Keep the coils of a stepper motor off its steel stack, and carry their wire ends. Datum: the stack's end face and the shaft axis.

- Stack: 52 mm long; eight poles 4.4 mm wide, every 45°. Slots run from 16.9 to 22.6 mm from the axis.
- Coils: 20 turns of 0.71 mm wire in five layers, standing 4.6 mm off the face, wound by needle from inside.
- At the rear, sixteen 0.8 mm pins: 22.8 mm out along each pole, 5.08 mm to either side, feet 0.9 mm off the face. The wire is wrapped round them.
- Also at the rear, a circuit board lies 6.4 mm off the face. It has four 1.6 mm holes at 24.9 mm radius, 22.5° above and below level.
- The front end cap leaves 8.7 mm of height, the rear one 12.7 mm. Their bosses, 2.55 mm in radius, stand on six of the pole axes at 25.46 mm.

Coils may reach 100 °C. Both ends need insulating: 40,000 pieces a year.

Glass-filled PA6 stands the heat and moulds thin walls. Only the rear needs pins and a board, but one moulding for both ends saves a tool; the front one's posts still fit under 8.7 mm.

Eight liners with 1 mm walls reach 25.75 mm into the slots, so two pieces meet at the stack's middle with 0.5 mm between them. Their 0.5° draft lets them leave the mould and enter the slots.

The wire crosses each pole on a 0.8 mm bridge with 0.6 mm rounded edges. A 5 mm rim keeps the 4.6 mm coil from slipping outward. It drops to 3.6 mm beside the pins, where the needle circles. A 1.1 mm slot takes each coil's start down through the rim, under the later layers.

Pins press into 2.6 mm bosses with only 0.01 mm of grip, so that these don't crack. Four posts, 6.4 mm high with 1.3 mm tips, carry and locate the board.

The model, in CadQuery:

```python
"""Insulator."""

import math
import cadquery as cq

STACK_L = 52
SHEET = 0.5
POLES = 8
POLE_ANGLE = 360 / POLES
POLE_W = 4.4
SHOE_BACK = 16.9
YOKE = 22.6
SLOT_R = 0.3
LINER_T, LINER_PLAY, LINER_DRAFT, LIP_W = 1, 0.1, 0.5, 12
LINER_L = (STACK_L - SHEET) / 2
BRIDGE_T, BRIDGE_R, RIM_H = 0.8, 0.6, 5
POST_CIRCLE, POST_D, POST_H, POST_PIN_D, POST_PIN_H = 24.9, 2.4, 6.4, 1.3, 1.9
POST_ANGLES = [side + k * POLE_ANGLE / 2 for side in (0, 180) for k in (-1, 1)]
TERMINAL_D = 0.8
TERMINAL_GRIP = 0.01  # light, so that the boss doesn't craze; the knurl on the pin's foot cuts in and holds it
COIL_START, COIL_END = [(22.8, side * 5.08) for side in (1, -1)]
TERMINAL_BOSS_D, TERMINAL_BOSS_H, TERMINAL_FOOT = 2.6, 3.6, 0.9
WIRE_SLOT_Y, WIRE_SLOT_W = 3.45, 1.1  # the start goes down through the rim, and lies under the layers


def slope(degrees):
    return math.tan(math.radians(degrees))


def turned(point, degrees):
    c, s = math.cos(math.radians(degrees)), math.sin(math.radians(degrees))
    return (point[0] * c - point[1] * s, point[0] * s + point[1] * c)


def around(body):
    """Copies of the body at every pole."""
    axis = cq.Vector(0, 0, 0), cq.Vector(0, 0, 1)
    return cq.Workplane("XY").newObject(
        [shape.rotate(*axis, k * POLE_ANGLE) for k in range(POLES) for shape in body.vals()]
    )


def octagon_corners(flats):
    return [turned((flats / 2, flats / 2 * slope(POLE_ANGLE / 2)), k * POLE_ANGLE) for k in range(POLES)]


def drafted(corners, low, high, draft, radius=0):
    """A prism that has these corners (anticlockwise) at z = 0, and narrows upward by the draft."""
    up = cq.Vector(0, 0, 1)
    points = [cq.Vector(*corner) for corner in corners]
    inward = [up.cross(b - a).normalized() for a, b in zip(points, points[1:] + points[:1])]
    leans = [(a + b) * (slope(draft) / (1 + a.dot(b))) + up for a, b in zip(inward[-1:] + inward, inward)]
    wires = [
        cq.Wire.makePolygon([point + lean * z for point, lean in zip(points, leans)], close=True)
        for z in (low, high)
    ]
    prism = cq.Workplane(obj=cq.Solid.makeLoft(wires, True))
    if radius:
        prism = prism.edges().filter(lambda edge: abs(edge.tangentAt(0.5).z) > 0.9).fillet(radius)
    return prism


def across_slot(half):
    """Corners beside the pole on +x, followed by their mirror images beside the next pole."""
    return half + [turned((x, -y), POLE_ANGLE) for x, y in reversed(half)]


def liner_corners(inset, mouth=False):
    """A winding slot between flat walls, drawn in by the inset."""
    flank, inner, outer = POLE_W / 2 + inset, SHOE_BACK + inset, YOKE - inset
    half = [(inner, flank), (outer, flank)]
    if mouth:
        half = [(SHOE_BACK - LINER_T / 2, LIP_W / 2), (inner, LIP_W / 2), *half]
    corners = across_slot(half)
    outer_corner = (outer, outer * slope(POLE_ANGLE / 2))
    inner_corner = (inner, inner * slope(POLE_ANGLE / 2))
    corners = [*half, outer_corner, *corners[len(half):]]
    return corners if mouth else [*corners, inner_corner]


def coil_window(low, high):
    """The room in one liner, with the gap for the winding needle."""
    return drafted(liner_corners(LINER_PLAY + LINER_T, mouth=True), low, high, -LINER_DRAFT)


def make_insulator():
    """It lies on the stack at z = 0; its eight liners reach to the stack's middle."""
    inner, outer = 2 * (SHOE_BACK + LINER_PLAY), 2 * (YOKE - LINER_PLAY)
    near, far = WIRE_SLOT_Y - WIRE_SLOT_W / 2, WIRE_SLOT_Y + WIRE_SLOT_W / 2
    inside, outside = YOKE - 2 * LINER_T, YOKE + TERMINAL_BOSS_D

    # for the end turns, between lips and rim
    channel = drafted(octagon_corners(outer - 2 * LINER_T), BRIDGE_T, RIM_H, -LINER_DRAFT).cut(
        drafted(octagon_corners(inner + 2 * LINER_T), BRIDGE_T, RIM_H, LINER_DRAFT)
    )

    insulator = drafted(octagon_corners(outer), 0, RIM_H, LINER_DRAFT).cut(
        drafted(octagon_corners(inner), 0, RIM_H, -LINER_DRAFT)
    )

    # the rim is low where the needle circles the pins
    needle_room = (
        cq.Workplane("XY", origin=(0, 0, TERMINAL_BOSS_H))
        .polyline(across_slot([(inside, near + LINER_PLAY), (2 * YOKE, near + LINER_PLAY)]))
        .close()
        .extrude(RIM_H)
    )
    insulator = insulator.cut(around(needle_room))

    liner = drafted(liner_corners(LINER_PLAY), -LINER_L, 0, -LINER_DRAFT, SLOT_R)
    insulator = insulator.union(around(liner))

    boss = cq.Solid.makeCone(
        TERMINAL_BOSS_D / 2, TERMINAL_BOSS_D / 2 - TERMINAL_BOSS_H * slope(LINER_DRAFT), TERMINAL_BOSS_H
    )
    bosses = cq.Workplane("XY").pushPoints([COIL_START, COIL_END]).eachpoint(lambda loc: boss.moved(loc))
    insulator = insulator.union(around(bosses))

    # they carry and clock the board
    post_points = [turned((POST_CIRCLE, 0), angle) for angle in POST_ANGLES]
    post = cq.Solid.makeCone(POST_D / 2, POST_D / 2 - POST_H * slope(LINER_DRAFT), POST_H)
    pin = cq.Solid.makeCone(POST_PIN_D / 2, POST_PIN_D / 2 - 0.1, POST_PIN_H, cq.Vector(0, 0, POST_H))
    for part in (post, pin):
        insulator = insulator.union(
            cq.Workplane("XY").pushPoints(post_points).eachpoint(lambda loc: part.moved(loc))
        )

    insulator = insulator.cut(channel).cut(around(coil_window(-LINER_L, RIM_H)))

    insulator = (
        insulator.edges()
        .filter(lambda edge: abs(edge.Center().z - BRIDGE_T) < 0.01)
        .filter(lambda edge: edge.Length() < YOKE - SHOE_BACK - LINER_T)
        .fillet(BRIDGE_R)
    )

    wire_slot = drafted(
        [(inside, near), (outside, near), (outside, far), (inside, far)], TERMINAL_FOOT, RIM_H, -LINER_DRAFT
    )
    terminal_holes = (
        cq.Workplane("XY", origin=(0, 0, TERMINAL_FOOT))
        .pushPoints([COIL_START, COIL_END])
        .circle((TERMINAL_D - TERMINAL_GRIP) / 2)
        .extrude(TERMINAL_BOSS_H)
    )
    return insulator.cut(around(wire_slot)).cut(around(terminal_holes))


result = make_insulator()
```
